- Job: keep a mini drone's propeller off walls when the aircraft drifts into one. It is fitted and removed by hand, from below.
- Datum: motor axis, heights above ground; mm.
- Propeller: 55 diameter, blades between heights 27 and 31.
- It mounts on a round motor cap of 8.9 diameter, free from 4.2 up to a stop at 13.4. The cap has a notch 2.2 wide with its lower edge at 11.8, at 60° from the outboard direction, anticlockwise seen from above.
- The arm above has a pocket 3.2 wide, 6.8 inboard of the axis, open downward at 14.3 and closed at 15.5. It can set the guard's angle.
- Impact: a 56 g aircraft at 0.5 m/s, or 7 mJ, on one guard without the blades touching the wall.
- Removal by a pull of 8 to 15 N.
- Quantity: 400,000 a year.

The 7 mJ has to be absorbed by bending, so the guard is a spring as much as a fence. PP flexes without cracking, and injection moulding forms the thin struts with the sleeve.

The band is an arc of 38 mm radius over 131°, 1.2 mm thick and 2.2 mm high, with a round bead at each end. Its outer face stands 11.1 mm beyond the blade tips. Three struts carry it, 1.4 mm wide and tapering in depth from 1.9 to 1.3 mm. I estimate 12 mJ before a wall reaches the blades; a sample must confirm it. The band's top is at 24.3 mm, below the blades, so a thin object at blade height is not fended off.

Three lands at 8.86 mm centre the sleeve on the cap, and it springs between them. That lets a 0.3 mm tooth ride in and out of the notch, at an estimated 11 N. A 3.0 mm peg enters the arm's pocket and stops the guard from turning.

The model, in FreeCAD:

```python
"""Guard."""

import math
import FreeCAD as App
import Part
from FreeCAD import Vector

RIB_DRAFT = 0.6
CAP_D = 8.9
GUARD_R, GUARD_Z, GUARD_ARC, BAND_T, BAND_H, BAND_R, BEAD_D = 38, 23.2, 131, 1.2, 2.2, 0.4, 2.7
STRUT_W, STRUT_R, STRUT_Z, STRUT_BEND, STRUT_ANGLES = 1.4, 0.45, 10.9, 15, (-55, 0, 55)
STRUT_DEPTHS = (1.9, 1.75, 1.55, 1.3)  # at the sleeve, and at the start, middle and end of the bend
SLEEVE_D, SLEEVE_Z0, SLEEVE_Z1 = 11.2, 9.9, 13.4
SLEEVE_BORE, LAND_D = CAP_D + 0.36, CAP_D - 0.04  # three lands centre it, and the ring springs between them
CATCH_ANGLE, CATCH_W, CATCH_DEPTH, CATCH_Z, CATCH_RAMP = 60, 1.6, 0.3, 12.3, 30  # a tooth in the sleeve, a notch in the cap
PEG_R, PEG_D, PEG_TOP, TAB_W, TAB_TOP = 6.8, 3.0, 15.2, 3.8, 11.4
ORIGIN, X, Y, Z = Vector(0, 0, 0), Vector(1, 0, 0), Vector(0, 1, 0), Vector(0, 0, 1)


def polar(r, angle):
    return r * math.cos(math.radians(angle)), r * math.sin(math.radians(angle))


def polygon(points, y=0.0):
    corners = [Vector(x, y, z) for x, z in points]
    return Part.Face(Part.makePolygon(corners + corners[:1]))


def rounded(width, height, radius, place):
    x, y = width / 2 - radius, height / 2 - radius
    centres = [(x, y), (-x, y), (-x, -y), (x, -y)]
    arcs = [Part.makeCircle(radius, Vector(cx, cy, 0), Z, 90 * i, 90 * i + 90) for i, (cx, cy) in enumerate(centres)]
    edges = []
    for i, arc in enumerate(arcs):
        edges += [arc, Part.makeLine(arc.Vertexes[1].Point, arcs[(i + 1) % 4].Vertexes[0].Point)]
    return Part.Wire(edges).transformed(place.toMatrix())


def pin(x, y, tip_d, z0, z1, angle=RIB_DRAFT):
    """A round post or core pin from its root at z0 to its tip at z1."""
    height = abs(z1 - z0)
    root_r = tip_d / 2 + height * math.tan(math.radians(angle))
    return Part.makeCone(root_r, tip_d / 2, height, Vector(x, y, z0), Vector(0, 0, z1 - z0))


def along(points, y0, y1):
    """A cross section (x, z) drawn from y0 to y1."""
    return polygon(points, y0).extrude(Vector(0, y1 - y0, 0))


def turned(points):
    """A half section (r, z) turned about z."""
    return polygon(points).revolve(ORIGIN, Z, 360)


def turn(shape, angle):
    return shape.rotated(ORIGIN, Z, angle)


def strut_line():
    """Radius and height where a strut's bend starts, at its middle, and where it enters the band."""
    sweep_angle = math.degrees(math.acos(1 - (GUARD_Z - BAND_H / 2 + 0.3 - STRUT_Z) / STRUT_BEND))
    start = GUARD_R - polar(STRUT_BEND, sweep_angle)[1]
    return [(start + polar(STRUT_BEND, a)[1], STRUT_Z + STRUT_BEND - polar(STRUT_BEND, a)[0]) for a in (0, sweep_angle / 2, sweep_angle)]


def make_guard():
    bend, root = strut_line(), SLEEVE_D / 2 - 0.6
    path = Part.Arc(*(Vector(r, 0, z) for r, z in bend)).toShape()
    first, last = path.ParameterRange
    stations = [(Vector(root, 0, STRUT_Z), X)]
    stations += [(path.valueAt(t), path.tangentAt(t)) for t in (first, (first + last) / 2, last)]
    places = [App.Placement(point, App.Rotation(Y, way.cross(Y), way, "ZXY")) for point, way in stations]
    sections = [rounded(STRUT_W, depth, STRUT_R, place) for place, depth in zip(places, STRUT_DEPTHS)]
    arm = Part.makeLoft(sections[:2], True, False)
    bow = Part.Wire([path]).makePipeShell(sections[1:], True, False)
    blend = [(GUARD_R - BAND_T / 2 - 0.15, GUARD_Z - 3.9), (GUARD_R + BAND_T / 2 + 0.1, GUARD_Z - 1.2), (GUARD_R + BAND_T / 2 + 0.1, GUARD_Z - 0.2), (GUARD_R - BAND_T / 2 - 0.15, GUARD_Z - 0.2)]
    strut = arm.fuse(bow).fuse(along(blend, -STRUT_W / 2 - 0.06, STRUT_W / 2 + 0.06)).removeSplitter()

    bore, crest = SLEEVE_BORE / 2, CAP_D / 2 - CATCH_DEPTH
    rise = math.tan(math.radians(CATCH_RAMP))
    tooth = along([(bore + 0.2, CATCH_Z - (bore + 0.2 - crest) / rise), (crest, CATCH_Z), (bore + 0.2, SLEEVE_Z1 - 0.05)], -CATCH_W / 2, CATCH_W / 2)
    land = along([(bore + 0.2, SLEEVE_Z0), (LAND_D / 2, SLEEVE_Z0), (LAND_D / 2, SLEEVE_Z1 - 0.8), (bore + 0.2, SLEEVE_Z1 - 0.2)], -0.5, 0.5)
    sleeve = turned([(bore, SLEEVE_Z0), (SLEEVE_D / 2 - 0.02, SLEEVE_Z0), (SLEEVE_D / 2, STRUT_Z), (SLEEVE_D / 2 - 0.05, SLEEVE_Z1), (bore + 0.3, SLEEVE_Z1), (bore, SLEEVE_Z1 - 0.5)])

    half = TAB_W / 2
    corners = [Vector(x, y, SLEEVE_Z0) for x, y in ((-PEG_R, -half), (-bore - 0.2, -half), (-bore - 0.2, half), (-PEG_R, half))]
    tab_end = Part.Arc(corners[3], Vector(-PEG_R - half, 0, SLEEVE_Z0), corners[0]).toShape()
    tab_sides = [Part.makeLine(a, b) for a, b in zip(corners, corners[1:])]
    tab = Part.Face(Part.Wire(tab_sides + [tab_end])).extrude(Vector(0, 0, TAB_TOP - SLEEVE_Z0))

    peg = pin(-PEG_R, 0, PEG_D, TAB_TOP, PEG_TOP)  # the peg enters the arm's pocket and clocks the guard
    peg = peg.makeChamfer(0.3, [e for e in peg.Edges if abs(e.CenterOfMass.z - PEG_TOP) < 0.01])

    band_place = App.Placement(Vector(GUARD_R, 0, GUARD_Z), App.Rotation(X, 90))
    band = turn(Part.Face(rounded(BAND_T, BAND_H, BAND_R, band_place)), -GUARD_ARC / 2).revolve(ORIGIN, Z, GUARD_ARC)
    bead = Part.makeSphere(BEAD_D / 2, Vector(GUARD_R, 0, GUARD_Z))

    parts = [turn(bead, angle) for angle in (-GUARD_ARC / 2, GUARD_ARC / 2)]
    parts += [turn(strut, angle) for angle in STRUT_ANGLES]
    parts.append(turn(tooth, CATCH_ANGLE))
    parts += [turn(land, angle) for angle in (0, 120, 240)]
    parts += [sleeve, tab, peg]
    return band.fuse(parts).removeSplitter()


result = make_guard()
Part.show(result)
```
